Once a second, a rocking pair of claws presses seedlings down into a transplanter's belts. This part sits on the end of the drive shaft and moves the rod that rocks them.
- Shaft: 15 mm diameter. Axial datum: a plane 0.5 mm clear of the neighbouring bearing. The shaft ends 10.5 mm beyond the datum, and a 4 mm cross hole lies 5.5 mm beyond it.
- The rod swings in a plane 11.2 to 14.2 mm from the datum. Its eye turns on an 8 mm shoulder screw with an M6 thread, 12.5 mm off the shaft's axis and a quarter turn from the cross hole.
- The eye is 18 mm across and sweeps over the shaft's end.
- Rod force: about 60 N, reversing, at 60 rpm.
- Soil and damp around it; 150 a year.

With a throw of only 12.5 mm, the screw's thread falls inside a simple round disc, so no separate arm is needed. A disc also turns without a corner to catch anything.

I turn it from C45 bar, 38 mm across and 11 mm thick. That leaves 3.5 mm of metal outside the M6 thread and 2 mm between the thread and the 15 mm bore. The thickness brings the outer face 0.5 mm past the shaft's end, so the rod's eye sweeps over it freely.

The load is small: 60 N × 12.5 mm = 0.75 N m. A 4 mm cross pin through the middle of the thickness carries that easily and keeps the disc from slipping round. Its hole runs a quarter turn from the threaded one, where the disc is whole. The pin also goes in with the disc half a turn round, and the claws would then press half a second out of time. So the shaft's end needs a punched dot on the side where the threaded hole belongs, before the disc is fitted. Edges are chamfered 0.5 mm.

CAD program (CadQuery, mm):

```python
"""Crank."""

import cadquery as cq

SHAFT = 15
PIN = 4
CRANK_R = 12.5
CRANK_L = 11

crank = (
    cq.Workplane("XY")
    .circle(38 / 2)
    .circle(SHAFT / 2)
    .extrude(CRANK_L)
    .faces("|Z")
    .edges()
    .chamfer(0.5)
)

cross_hole = (
    cq.Workplane("XZ", origin=(0, 0, CRANK_L / 2))
    .circle(PIN / 2)
    .extrude(60, both=True)
)
crank = crank.cut(cross_hole)

crank = crank.faces(">Z").workplane(origin=(CRANK_R, 0, 0)).hole(6)

result = crank
```
